A service opening in a gripper's wrist housing needs a closure that also holds the circuit board and its connectors. The opening is 88 × 40 mm with 6 mm corners, in a 5 mm wall, with M4 threads at (±49, ±20) from its centre. The board lies 13 mm behind the wall's outer face, on 8 mm spacers with M3 studs at (±38, ±14). Its connectors pass outward: one M16 × 1.5 at the centre with a 20 mm sealing flange, and four M10 × 0.75 at (±24, ±9.5) with 13 mm flanges. The flanges are 4 mm thick, their sealing faces level with the wall's outer face, and the threads reach 9 mm further for 3 mm nuts. Plugs are pulled by hand in an oily workshop. Thirty a year.

The spacers fix the depth: 13 mm to the board less 8 mm puts their seat 5 mm inside the wall's outer face. So I make a 3 mm plate with a 5 mm pad behind it that fills the opening. It is milled from aluminium and anodised.

The plate is 108 × 52 mm and overlaps the opening all round. The pad has 0.2 mm of play per side and places the cover before the four M4 screws go in.

The connector flanges must seal level with the wall's face, so each gets a pocket through the pad, 2 mm larger than its flange. That leaves 3 mm of plate under the nut, and 6 mm of connector thread standing out for it. Plug forces then go into the plate and not into the solder joints.

The four M10 connectors get holes of 10.5 mm. The usual 11 mm would leave a 13 mm flange a rim of 1 mm to seal on, and only 0.5 mm on one side if the connector sits off-centre. With 10.5 mm the rim is never under 1 mm, and the play is 0.25 mm per side, as at the M16.

The M3 holes are tapped through the full 8 mm, enough for the spacers' 6 mm studs. They are open to the outside, so the studs go in with threadlocker all round, which also keeps oil from creeping along them to the board.

The part in CadQuery (millimetres):

```python
"""Cover. Carries the board with its five sockets; origin on its seat"""

import cadquery as cq

LEAD_IN = 0.5                                   # chamfer of bores and outer edges
THREAD_LEAD = 0.3                               # chamfer of tapped mouths
CLEAR = {3: 3.4, 4: 4.5, 5: 5.5, 8: 9, 10: 11, 16: 16.5}
HOUSING_R = 3
HOOD_WALL = 5
WINDOW_L = 88
WINDOW_H = 40
WINDOW_R = 6
COVER_L = 108
COVER_H = 52
COVER_T = 3
COVER_PLAY = 0.2
COVER_SCREW_X, COVER_SCREW_Y = 49, 20
BOARD_HOLES = [(x, y) for x in (-38, 38) for y in (-14, 14)]
SOCKET_X = 24
SOCKET_Y = 9.5
SOCKET_POCKET = 2
SOCKET_PLAY = 0.25                              # per side; more would leave the M10 flanges too narrow a rim to seal on
PANEL = {8: (10, 0.75, 13, 13), 12: (16, 1.5, 20, 19)}      # IEC 61076-2 M8 and M12: fixing thread, its pitch, flange, nut across flats
SOCKETS = {"Robot": (12, 12, 0, 0), "Valve": (8, 3, -SOCKET_X, -SOCKET_Y), "Sensor": (8, 4, -SOCKET_X, SOCKET_Y),
           "Ejector 1": (8, 5, SOCKET_X, SOCKET_Y), "Ejector 2": (8, 5, SOCKET_X, -SOCKET_Y)}       # size, pins, x, y

TOP = cq.Workplane("XY", origin=(0, 0, COVER_T))
UNDERSIDE = cq.Workplane(cq.Plane(origin=(0, 0, -HOOD_WALL), xDir=(1, 0, 0), normal=(0, 0, -1)))


def from_below(points):
    """The points as seen on the underside, where y runs the other way."""
    return [(x, -y) for x, y in points]


def socket_places(size):
    return [(x, y) for kind, _, x, y in SOCKETS.values() if kind == size]


plug = (
    cq.Workplane("XY")
    .rect(WINDOW_L - 2 * COVER_PLAY, WINDOW_H - 2 * COVER_PLAY)
    .extrude(-HOOD_WALL)
    .edges("|Z").fillet(WINDOW_R - COVER_PLAY)
)

cover = (
    cq.Workplane("XY")
    .rect(COVER_L, COVER_H)
    .extrude(COVER_T)
    .edges("|Z").fillet(HOUSING_R)
    .union(plug)
    .faces("<Z or >Z").edges().chamfer(LEAD_IN)
)

cover = (
    cover.copyWorkplane(TOP)
    .rarray(2 * COVER_SCREW_X, 2 * COVER_SCREW_Y, 2, 2)
    .hole(CLEAR[4])
)

# right through: threadlocker on the studs keeps oil out
cover = (
    cover.copyWorkplane(UNDERSIDE)
    .pushPoints(from_below(BOARD_HOLES))
    .cskHole(3, 3 + 2 * THREAD_LEAD, 90)
)

for size, (fixing, _, flange, _) in PANEL.items():
    cover = (
        cover.copyWorkplane(UNDERSIDE)
        .pushPoints(from_below(socket_places(size)))
        .cboreHole(fixing + 2 * SOCKET_PLAY, flange + SOCKET_POCKET, HOOD_WALL)
    )

result = cover
```
